Needed: the link between a servo crank and the drain valve of a drone's tank. Five a year, in fresh water.

Datum: the valve's axis at its disc's underside when shut; x sideways, z up. The disc's hub has a slot of 7.3 x 2.3 mm with its floor at z = 2.5, and an M3 cross screw at z = 7.5. A fixed guide with the same slot runs from z = 37 to 138.9.

The crank's axis is at x = -14.5, z = 169.4, along y. Its 2 mm pin turns on a 6 mm radius, from bottom to top by the +x side, and sticks out 3.5 mm past its horn, from y = 1.5 to -2. The link must hook over it sideways. The lid has a window there from x = -20 to -3 and y = -6 to 2.5, and its underside is at z = 160.9.

The valve must rise 9.5 mm against a spring of up to 8.3 N. Shut, the pin must be 2.5 mm clear. If the valve jams open, the crank must still be able to return.

All motion lies in one plane, so the link is a flat outline, laser-cut from 2 mm 6061-T6 sheet and anodised against the water.

The stem is 7 mm wide, to run in the slots with 0.3 mm of play. Above the guide, a 7 mm high arm leads to a frame around the pin. It starts 3 mm above the guide. The offset pull gives 8.3 x 14.5 = 120 N mm, about 7 MPa in a 7 x 2 mm section.

The frame's window is 9 mm wide: the pin's 6 mm sideways travel, its 2 mm diameter and 0.5 mm at each side. Its upper edge is 2.5 mm above the pin when shut, so of the crank's 12 mm stroke 9.5 mm lifts the valve. Its lower edge is 10 mm below the pin. A valve stuck fully open therefore still leaves 0.5 mm, and the crank can return.

CAD program (build123d, mm):

```python
"""Push rod. A flat stem with an arm that reaches over to the crank pin's window; x is measured from the valve's axis; y of the piece is the height above the tub's underside, which lies 4.1 mm below the disc's underside when shut."""

from build123d import *

CLEAR_M3 = 3.4
TUB_H = 165
TUB_WALL = 2
LID_T = 3
DRAIN_X = -56.5
SUMP_DEPTH = 4
FLANGE_T = 1.2
CREST_H = 2
GASKET_T = 0.8
DISC_T = 2.5
SEAL_T = 3
SEAL_SQUEEZE = 0.9
ROD_W, ROD_T, ROD_EYE, ROD_ARM = 7, 2, 7.5, (146, 153)  # the eye above the disc's underside; the arm above the tub's
CRANK, CRANK_PIN_D, LOST_MOTION = 6, 2, 2.5  # shut, the pin is clear of the rod, so that no play or trim can hold the disc open
SERVO_AT = (-71, 13, 5.5)
SEAT_Z = TUB_WALL - SUMP_DEPTH + GASKET_T  # the underside of the seat's flange
CREST_Z = SEAT_Z + FLANGE_T + CREST_H
DISC_Z = CREST_Z - SEAL_SQUEEZE + SEAL_T
VALVE_LIFT = 2 * CRANK - LOST_MOTION
LID_TOP = TUB_H + LID_T
CUT = Mode.SUBTRACT

horn, pin, half = SERVO_AT[0] - DRAIN_X, LID_TOP + SERVO_AT[2] - CRANK, ROD_W / 2
left, right = horn - CRANK_PIN_D / 2 - 0.5, horn + CRANK + CRANK_PIN_D / 2 + 0.5
low, high = pin - CRANK_PIN_D / 2 - VALVE_LIFT - 0.5, pin + CRANK_PIN_D / 2 + LOST_MOTION
with BuildPart() as part:
    with BuildSketch() as plan:
        Polygon((-half, DISC_Z + DISC_T), (half, DISC_Z + DISC_T), (half, ROD_ARM[1]), (right + 2, ROD_ARM[1]), (right + 2, high + 3), (left - 2, high + 3),
                (left - 2, ROD_ARM[0]), (-half, ROD_ARM[0]), align=None)
        fillet(plan.vertices(), 1.5)
        with Locations(((left + right) / 2, (low + high) / 2)):
            RectangleRounded(right - left, high - low, 0.5, mode=CUT)
        with Locations((0, DISC_Z + ROD_EYE)):
            Circle(CLEAR_M3 / 2, mode=CUT)
    extrude(amount=ROD_T)

result = part.part
```
